- Thrust washer in a microscope's focus drive. It stands still between a turning brass disc and a spiral retaining ring, so that the disc cannot drag the ring round.
- Datum: the floor of a recess in the disc, 20.4 mm across, with a 16 mm hole in it.
- Fixed journal through the hole: 15.96 mm across, with a flat 7.0 mm from its axis along the washer's seat.
- The retaining ring, 18.5 mm outside, begins 0.8 mm above the floor.
- Thrust: 85 to 190 N, in grease, at hand speed.
- 2,000 a year.

The journal's flat is there to be used, so the hole is a D: 16.2 mm across with its flat 7.15 mm from the axis. The washer slides on freely, yet the journal's corners, 7.98 mm out, cannot pass the flat. With friction of 0.1, 190 N at a 9 mm mean radius drags it with about 170 N mm, which the flat takes.

The outside is 20 mm, 0.2 mm clear of the recess all round. The face left is about 108 mm², so the pressure on the disc stays below 2 MPa.

I laser it from 0.8 mm stainless 304 sheet, which fills the space under the ring. The outline is flat and the sheet gives the thickness, so there is nothing to machine. Steel on greased brass also makes a sound sliding pair.

CAD program (OpenSCAD, mm):

```openscad
// Keyed washer. It stands still between the turning disc and the retaining ring.

$fn = 96;

DISC_HUB = 20;
KEYED_T = 0.8;
JOURNAL_FLAT = 7;
JOURNAL_D = 16;
eps = 0.01;

// A hole with a flat on its +x side.
module keyed_hole(d, flat, z0, z1) {
    translate([0, 0, z0 - eps])
        linear_extrude(z1 - z0 + 2 * eps)
            intersection() {
                circle(d = d);
                translate([-d, -d]) square([d + flat, 2 * d]);
            }
}

difference() {
    cylinder(d = DISC_HUB, h = KEYED_T);
    keyed_hole(JOURNAL_D + 0.2, JOURNAL_FLAT + 0.15, 0, KEYED_T);
}
```
